Under a spray tank, the front part of the right side needs a cover that keeps hands and splashes out. Measure from the front leg's centre line and up from the deck. The leg faces are flush and take M4 screws at 7.5 and 412.5 mm along, each at 35 and 200 mm up. The tank's skirt hangs down to 230 mm. A cabinet stands 45 mm ahead of the datum, and the next cover begins at 420.5 mm. A drain valve passes through at 215 mm along and 204 mm up; its hexagon measures 37 mm across corners. The cover carries no load beyond a knock, gets wet with crop chemicals, and is needed 40 times a year.

All the fixing faces are flush, so a flat sheet will do. Aluminium 5052 of 1.5 mm, laser-cut and unpainted, is light to handle and doesn't rust where spray drips.

It runs from 35 mm ahead of the datum to 419.5 mm, leaving 10 mm to the cabinet and a 1 mm seam to the next cover. Its height, from 8 to 228 mm, keeps it off the wet deck and 2 mm under the tank's skirt. Four 4.5 mm holes give the M4 screws some play.

The valve needs a 46 mm opening, 4.5 mm clear of the hexagon's corners. A closed hole would leave only 1 mm of metal above it, so the opening is a notch with a round bottom, open at the top edge.

The part in CadQuery (millimetres):

```python
"""Drain panel: y runs along it, with the front leg's centre line at y = -595; z is up from the deck, and x = 0 is the face on the legs."""

import cadquery as cq

CLEAR = {3: 3.4, 4: 4.5, 5: 5.5, 6: 6.6, 8: 9, 10: 11}  # clearance holes
SHEET = 1.5
DECK = 280
TANK_Y = (-630, 700)
CRADLE_TUBE = 30
LEG_Y = [-595 + 420 * k for k in range(4)]
BAY_Z, BAY_Y, BAY_SCREW_Z = (288, 508), (TANK_Y[0], LEG_Y[-1] + CRADLE_TUBE / 2), (315, 480)
PANEL_NUT_Y, PANEL_SEAM = CRADLE_TUBE / 4, 1  # two panels can meet on one leg
DRAIN = (140, -380)
DRAIN_Z = 484

LEFT_PANEL_Y = [y + PANEL_NUT_Y for y in LEG_Y]  # where their screws are
DRAIN_PANEL_Y = [LEFT_PANEL_Y[0], LEG_Y[1] - PANEL_NUT_Y]


def bay_panel(span, screws):
    panel = (
        cq.Workplane("YZ", origin=(0, sum(span) / 2, sum(BAY_Z) / 2 - DECK))
        .rect(span[1] - span[0], BAY_Z[1] - BAY_Z[0])
        .extrude(SHEET)
        .edges("|X")
        .fillet(3)
    )
    holes = (
        cq.Workplane("YZ")
        .pushPoints([(y, z - DECK) for y in screws for z in BAY_SCREW_Z])
        .circle(CLEAR[4] / 2)
        .extrude(SHEET)
    )
    return panel.cut(holes)


drain_slot = (
    cq.Workplane("YZ")
    .center(DRAIN[1], DRAIN_Z + 20 - DECK)
    .slot2D(86, 46, 90)
    .extrude(SHEET)
)

result = bay_panel((BAY_Y[0], LEG_Y[1] - PANEL_SEAM / 2), DRAIN_PANEL_Y).cut(drain_slot)
```
